A lamp on a rack's backplane has to show at the front of a steel drive tray. This part carries the light under the drive. In mm, x from the tray's centre, y back from its face, z up from its underside:
- Lamp: x -19.3, just behind y 115.6, z 0 to 2.
- Window: 2.4 wide at x -19.6, z 2.75 to 4.15, in a lever whose back is at y 0.8 and which swings away.
- Path: a channel with its floor at z 0.7 and the drive at z 1.8, from y 15.15 back. At the front the floor steps up to z 1.8, with a slot 2.4 wide through the step from y 10.6 to 17.2. At the rear the floor is notched, 2.4 wide, from y 112.4. A frame stands over the front; its rear wall, at y 14.2 to 14.9, is open below z 3.7.
- Fixing: hole of 1.5 at y 44.6 and a slot of 1.5 x 2.1 at y 99.6, both countersunk 0.4 below.
- 0 to 50 °C; 50,000 a year.

Clear polycarbonate, injection moulded in a polished tool: the path bends twice, and fixings can be moulded on. The drive leaves 1.1 mm above the channel's floor, so the long run is 1.0 thick and 2 wide.

Both ends are thicker. The inlet goes down through the floor's notch to z 0, which makes it 1.7 high in front of the lamp. The outlet grows to 2.4, from z 1.8 to 4.2, and so covers the window's height. It ends at y 1.2, 0.4 clear of the lever.

Two 1.4 pegs are heat staked into the countersinks, flush with the underside. The model shows them as moulded, before staking: finished heads, 2.3 wide, would neither leave a plain mould nor pass the 1.5 holes. The pegs are moulded plain, to 0.35 below the underside, which gives each head its 1.15 mm³. Polycarbonate grows more than steel: over the 55 mm between pegs and 50 K that is about 55 x 50 x 0.000053 = 0.15 mm, which the rear slot takes. The sides have 1° of draft, and the mould parts along the underside.

The model, in CadQuery:

```python
"""Light pipe."""

from math import radians, tan
import cadquery as cq

LENGTH = 116.9
HEIGHT = 11.3
MID = HEIGHT / 2
T = 0.7
LEVER_T = 0.8
PLAY = 0.3  # between the lever and what it closes over
INSIDE = LEVER_T + PLAY
LAND = INSIDE + T  # the face that the drive lies on
REAR_EDGE = 115.6  # in line with the drive's connector end
PIPE_X, PIPE_W, PIPE_T, PIPE_GAP = -19.3, 2, 1, 0.2
PIPE_FACE, PIPE_HEAD, INLET_L = 1.2, 2.4, 3.2  # its thick ends
PIPE_FLARE = (3.5, 8)
PIPE_RISE = (10.8, 14.6)
PIPE_NECK = 1.2  # its thickness under the frame
PEG_YS = (44.6, 99.6)
PEG_D, PEG_STOCK = 1.4, 0.35  # the stock below the underside fills the countersink
PEGS = [(PIPE_X, y) for y in PEG_YS]
DRAFT = 1  # of the sides, in degrees


def pipe_underside():
    """Corners (y, z) of the light pipe's underside, from the front."""
    return [(PIPE_FACE, LAND), (PIPE_RISE[0], LAND), (PIPE_RISE[1] - PIPE_GAP, T),
            (REAR_EDGE - INLET_L + PIPE_GAP, T), (REAR_EDGE - INLET_L / 2, 0), (REAR_EDGE, 0)]


bends = [(PIPE_RISE[1], T + PIPE_T), (PIPE_RISE[0], LAND + PIPE_NECK),
         (PIPE_FLARE[1], LAND + PIPE_NECK), (PIPE_FLARE[0], LAND + PIPE_HEAD)]

pipe = (
    cq.Workplane("YZ", origin=(PIPE_X - PIPE_W / 2, 0, 0))
    .polyline([*pipe_underside(), (REAR_EDGE, T + PIPE_T), *bends, (PIPE_FACE, LAND + PIPE_HEAD)])
    .close()
    .extrude(PIPE_W)
)
for y, z in bends:
    pipe = pipe.edges(cq.selectors.NearestToPointSelector((PIPE_X, y, z))).fillet(3)

half_top = PIPE_W / 2 - MID * tan(radians(DRAFT))
drafted = (
    cq.Workplane("XZ", origin=(PIPE_X, 0, 0))
    .polyline([(-PIPE_W / 2, 0), (PIPE_W / 2, 0), (half_top, MID), (-half_top, MID)])
    .close()
    .extrude(-LENGTH)
)
pipe = pipe.intersect(drafted)
pipe = pipe.faces().filter(lambda f: f.normalAt().z > 0.5).edges("not |X").fillet(0.5)

# pegs, as moulded; they are heat staked flush in the tray
pegs = cq.Workplane("XY", origin=(0, 0, -PEG_STOCK)).pushPoints(PEGS).circle(PEG_D / 2).extrude(T + PEG_STOCK)

result = pipe.union(pegs)
```
